This pin is the pivot on which a toy robot's moving leg hangs from a plastic crank. Its datum is the crank's inner face, with distances outward. The crank's bore is 1.99 mm and 5.2 mm deep. The leg turns on the pin from 5.4 to 12.4 mm, in a 2.18 mm hole. A soft sleeve with a 1.95 mm bore, pushed on by hand, holds the leg from 12.6 to 16.1 mm. Another leg passes 4.8 mm behind the datum and must not be touched. The leg presses sideways with 10.7 N at most, at up to 100 rpm and without further lubrication. Kits use 300,000 a year.

Three hundred thousand small pivots a year call for cold heading from wire, in C10C steel with a nickel finish. At 2 mm the pin bends little: 10.7 N acts 3.7 mm outside the crank, which makes 40 N mm, or about 50 MPa.

The flat head is 3.8 mm across and 0.8 mm thick. It stops the pin against the crank's inner face and clears the passing leg by 4.0 mm. The shank is knurled where the crank and the sleeve grip, and stays smooth where the leg turns.

The shank is 16 mm long, which puts the tip 0.1 mm inside the sleeve's outer face. A 0.3 mm chamfer leads it into the bores and takes off the sharp edge, and behind that the full 2 mm reaches 3.1 mm into the sleeve. A 21 mm shank would stand out 4.9 mm beyond the sleeve, and a bare 2 mm steel tip that stands out so far can pierce the skin of a child who falls on the toy, chamfer or not. The pin still has to be judged for toy safety.

The model, in build123d:

```python
"""Crank pin. Drawn smooth; knurls are rolled on it where the crank and the sleeve grip it."""

from build123d import *

PIN_D = 2
LEAD_IN = 0.3
PIN_HEAD_D, PIN_HEAD_THICK, PIN_EDGE = 3.8, 0.8, 0.25
CRANK_PIN_LONG = 16  # the tip stays 0.1 inside the sleeve's outer face, away from a child's skin
BASE = (Align.CENTER, Align.CENTER, Align.MIN)
TOP = (Align.CENTER, Align.CENTER, Align.MAX)
long = CRANK_PIN_LONG

with BuildPart() as pin:
    Cylinder(PIN_HEAD_D / 2, PIN_HEAD_THICK, align=TOP)
    fillet(pin.edges().sort_by(Axis.Z)[0], PIN_EDGE)
    Cylinder(PIN_D / 2, long, align=BASE)
    chamfer(pin.edges().sort_by(Axis.Z)[-1], LEAD_IN)

result = pin.part
```
